- This piece joins the two side stretchers under a wooden chair and stops the left and right legs from spreading.
- The side stretchers' axes are 438 mm apart, measured along this piece. Each is a 45 mm bulb at the joint, with a socket 16 mm across, its wall 24.4 mm deep, that ends in a 118° drill point.
- Load: about 250 N of pull with a 1,100 N sitter on a slippery floor; allow 500 N when the chair rocks onto two legs. In the empty chair the legs press lightly inward on it.
- In plain view under the chair, among turned legs with bulbs and rings.
- Indoors, dry winters and damp summers.
- Routing is available for round work over 300 mm, the limit of the lathe.
- One per chair, 200 a year.

Strength is easily had: 500 N on a 15.9 mm tenon is 2.5 MPa, and spread over about 1,200 mm² of glue it is 0.4 MPa. So looks set most of the shape. A 39.5 mm bulb sits in the middle, with a 32.5 mm ring on each side to match the turned legs. From the rings, a 17.5 mm shaft tapers to the tenons.

The length does matter. At 443 mm, both ends go 25 mm in and bottom in their drill points, so the inward press of the legs is carried by wood. Each tenon is 0.1 mm under its socket for glue and has a 1 mm chamfer.

The piece is maple, routed round from a square, since it is too long for the lathe. It is the same from either end, so it cannot be fitted the wrong way round.

The part in CadQuery (millimetres):

```python
"""Centre stretcher."""

from math import radians, tan
import cadquery as cq

GLUE_PLAY = 0.1
END_CHAMFER = 1
STRETCHER_HOLE, STRETCHER_DEEP, STRETCHER_TENON = 16, 25, 31
LEG_SWELL = 200
LEGS = {"front": ((183, -94, 319), 15.5, -9), "rear": ((146, 163, 330), 17.5, 22)}  # right upper ring, splay, rake
SIDE_BULB = [(0, 45), (18, 42), (33, 32), (45, 22), (60, 18.5), (80, 18)]
CENTRE_BULB = [(0, 39.5), (19, 36.5), (32, 28), (43, 21.5), (55, 19), (66, 19)]
CENTRE_RING = [[(69, 22.5)], [(73, 22.5)], [(75.5, 30), (79.5, 32.5), (83.5, 30), (86, 22.5)], [(90, 22.5)], [(93, 17.5)]]  # a bead between two fillets
RIGHT = 1


def both(half):
    """The points of a half outline and of its mirror image, from left to right."""
    return [(-p[0], *p[1:]) for p in half[:0:-1]] + half


def swell(row, side):
    ring, splay, rake = LEGS[row]
    along = cq.Vector(side * tan(radians(splay)), tan(radians(rake)), -1).normalized()
    return cq.Vector(side * ring[0], *ring[1:]) + along * LEG_SWELL


def bulb(side):
    return (swell("front", side) + swell("rear", side)) * 0.5


def profile(start, runs):
    section = cq.Workplane("XZ").moveTo(start[1] / 2, start[0])
    for run in runs:
        points = [(d / 2, z) for z, d in run]
        if len(points) > 1:
            section = section.spline(points, includeCurrent=True)
        else:
            section = section.lineTo(*points[0])
    return section.lineTo(0, runs[-1][-1][0]).lineTo(0, start[0]).close()


def tenon(end, hole):
    """The runs of a plain tenon with a chamfered end."""
    return [[(end - END_CHAMFER, hole - GLUE_PLAY)], [(end, hole - GLUE_PLAY - 2 * END_CHAMFER)]]


def stretcher_profile(middle, rings, span, across):
    """A bulb with rings, shaft and tenon on each side; span lies between the axes of the side stretchers, whose bulbs are across in diameter."""
    end = (span - across) / 2 + STRETCHER_DEEP
    right = [*rings, [(end - STRETCHER_TENON, STRETCHER_HOLE - GLUE_PLAY)], *tenon(end, STRETCHER_HOLE)]
    left = [[(-z, d) for z, d in [before[-1], *run[:-1]][::-1]] for before, run in zip([middle, *right], right)][::-1]
    return profile((-end, right[-1][0][1]), [*left, both(middle)[1:], *right])


def centre_stretcher_profile():
    return stretcher_profile(CENTRE_BULB, CENTRE_RING, 2 * bulb(RIGHT).x, SIDE_BULB[0][1])


result = centre_stretcher_profile().revolve(360, (0, 0, 0), (0, 1, 0))
```
